In each window of a three-phase transformer core, an upright insulating sheet separates two 10 kV coils. It is 240 mm wide and ends 5 mm short of the yoke above and below, and this part covers the bare yoke there and narrows the gap. It lies flat against the yoke's edge and is glued there, since the upper one hangs. The limbs on either side leave 215 mm between them. The core is 242 mm thick but stepped: only its middle 70 mm comes so near, and the rest stands back by a further 10 to 80 mm. The coils' end rings also stop 5 mm from the yoke, and nothing may touch them here, since the upper yoke has to settle fully onto its joints. Conditions are oil at up to 100 C and no load. Eight hundred a year will do.

A flat sheet across the end of the upright one makes a T. It covers the bare yoke and narrows the oil gap past that end to 2 mm, from 5 at the middle of the core and 15 to 85 at its steps. Pressboard insulates well in oil and stays flat at this size, though it is glued only along the middle 70 mm and stands out 85 beyond that on each side.

The sheet is 240 x 200 x 3. The 240 matches the upright sheet, so its end is covered over the whole width, within the core's thickness. The 200 leaves 7.5 to each limb, enough to lay it in without trimming.

Thickness is what the gap decides. Of the 5 mm, 3 is board and 2 stays free, so the upper yoke comes down on its joints and not on the end rings.

It has no holes or notches, and one plain rectangle serves top and bottom. At 800 a year a simple steel-rule die pays.

The model, in OpenSCAD:

```openscad
// Yoke barrier. Lies in a window, between the yoke and the end rings of two coils.

$fn = 96;

yoke_barrier_l = 200;  // clear of the limbs on either side
yoke_barrier_t = 3;  // clear of the end rings, so that the top yoke seats on its mitres
phase_barrier_w = 240;

w = phase_barrier_w;
h = yoke_barrier_l;
t = yoke_barrier_t;

translate([-w / 2, -h / 2, 0])
    cube([w, h, t]);
```
